Two side plates, 44 mm apart, form a saddle that leads welding hoses over a robot's forearm. This is one of them. Positions are (along the arm, height) in mm, from a point 55 mm above the forearm tube's axis.

- Four round spacers, 20 mm across with M8 screws, join the plates at (−180, 118), (−85, 232), (45, 245) and (185, 150).
- The hoses, 30 and 10 mm thick, cross over the spacers and must not slip off sideways.
- A flat post carries the saddle by three M6 screws through one plate, at a height of 218, at −45, −15 and 15.
- The hoses pull with about 100 N and slide as the arm moves.
- The same plate should serve both sides.
- 20 a year.

The plate is an arch that follows the four spacers. Its outer edge stands 12 to 17 mm above them, so a hose that lies on the spacers is flanked on both sides. Below the arch the metal is cut away, since nothing there carries load.

Mild steel, 4 mm thick, is stiff enough for 100 N with the other plate tied to it at four points. A single laser cut makes the outline and all the holes, with no folds.

All corners are rounded to 12 mm, because the hoses slide along this edge and a sharp corner would cut their covers. This rounds only the outline: the laser leaves the edge itself square and sharp along both faces, and the sliding hoses would still be cut. So after the laser cut the whole outline is rounded to 1.5 mm along both faces, which leaves 1 mm of the edge flat between them, and the plate can still face either way.

Both plates get the three 6.6 mm post holes, though only one uses them. The plate is flat, so it can face either way, and one drawing serves both sides.

The part in build123d (millimetres):

```python
"""Saddle cheek."""

from functools import cache
from build123d import *

CLEAR = {3: 3.4, 4: 4.5, 5: 5.5, 6: 6.6, 8: 9, 10: 11, 12: 13.5, 16: 17.5, 20: 22, 24: 25}
SADDLE_SPACERS = [(-180, 118), (-85, 232), (45, 245), (185, 150)]
SADDLE_SCREWS = [(x, 218) for x in (-45, -15, 15)]
SADDLE_T = 4


@cache
def make_saddle_cheek():
    with BuildPart() as cheek:
        with BuildSketch() as arch:
            Polygon((-170, 78), (-60, 196), (70, 210), (192, 112), (218, 160), (62, 272), (-98, 258), (-208, 118), align=None)
            fillet(arch.vertices(), 12)
            with Locations(*SADDLE_SPACERS):
                Circle(CLEAR[8] / 2, mode=Mode.SUBTRACT)
            with Locations(*SADDLE_SCREWS):
                Circle(CLEAR[6] / 2, mode=Mode.SUBTRACT)
        extrude(amount=SADDLE_T)
        # The hoses slide over the outline, and either face may be toward them.
        fillet([edge for face in cheek.faces().filter_by(Axis.Z) for edge in face.outer_wire().edges()], 1.5)
    return cheek.part


result = make_saddle_cheek()
```
